Six power transistors in a sealed robot joint get hot, and the only cool surface is the metal cap above them. This part leads their heat there.

- The transistors stand in one row and are covered by a soft insulating pad, 8 × 40 mm. It is 2.5 mm thick when free and should be squeezed to 1.8 mm.
- The cap's roof is 28.8 mm above the transistors' tops at the row's middle. It slopes 3° across the row's 8 mm width.
- The part is bonded to the roof and leaves with the cap.
- Through the part itself, without pad and glue, at most 0.5 K/W.
- 2,000 a year, in dry air.

The part only has to conduct, so a piece of flat bar will do. The 8 × 40 mm section is a stock size and covers the whole pad, so all six transistors are served alike.

Taking the 1.8 mm pad from 28.8 mm leaves a bar 27 mm tall. In 6063, at about 200 W/mK, its resistance is 0.027 / (200 × 0.00032) = 0.42 K/W. Steel at 50 W/mK would have 1.7 K/W.

The lower end is sawn square, to press evenly on the pad. The upper end is sawn at 3°, which makes one long side 0.4 mm taller than the other. It then lies flat on the roof with a thin, even layer of glue; a square end would leave a wedge of glue, which conducts far worse than the metal. No holes or screws interrupt the section.

The model, in CadQuery:

```python
"""Shoulder heat bridge. Flat bar that leads the heat of the six transistors from their pad into the cap"""

import math
import cadquery as cq

TOP_SLANT = 3
CAP_WALL = 2
PLATE_RIM = 6
BRIDGE_BAR = (8, 40)
PAD_GAP = 1.8
TRANSISTOR_HIGH = 1
BOARD_THICK = 1.6


class Module:
    """The sizes of one size of joint module, and the levels along its axis that follow from them."""

    def __init__(self, mouth, top, bulkhead, wire_way, spline_wide, race_wide, hat_thick,
                 seal_wide, stage_back, stack, coil_end, board_post):
        self.top = top
        self.wire_way = wire_way
        self.stage_back = stage_back
        self.gear_face = -mouth + seal_wide
        self.race_face = self.gear_face + spline_wide
        self.hat_face = self.race_face + race_wide
        self.gear_seat = self.hat_face + hat_thick
        self.motor_floor = self.gear_seat + bulkhead
        self.stack_from = self.motor_floor + 1.5 + coil_end
        self.stack_to = self.stack_from + stack
        self.deck = self.stack_to + coil_end + 3
        self.post_foot = self.deck + PLATE_RIM
        self.board = self.post_foot + board_post


LARGE = Module(  # axes 1 and 2
    mouth=82, top=100,
    bulkhead=6,
    wire_way=18,
    spline_wide=14, race_wide=24, hat_thick=3.5,
    seal_wide=7,
    stage_back=27,
    stack=32, coil_end=8,
    board_post=35)


def tan(angle):
    return math.tan(math.radians(angle))


def roof_level(j):
    """The height of the cap's inside over the power stage."""
    return j.top - CAP_WALL + power_stage(j) * tan(TOP_SLANT)


def bridge_foot(j):
    return j.board + BOARD_THICK + TRANSISTOR_HIGH + PAD_GAP


def power_stage(j):
    """The middle of the row of six transistors, along x."""
    return 11 + 0.7 * (j.wire_way - 12) - j.stage_back


j = LARGE

wide, long = BRIDGE_BAR
high = roof_level(j) - bridge_foot(j)
rise = wide / 2 * tan(TOP_SLANT)

bridge = (
    cq.Workplane("XZ")
    .polyline([(-wide / 2, 0), (wide / 2, 0), (wide / 2, high + rise), (-wide / 2, high - rise)])
    .close()
    .extrude(long / 2, both=True)
)

result = bridge
```
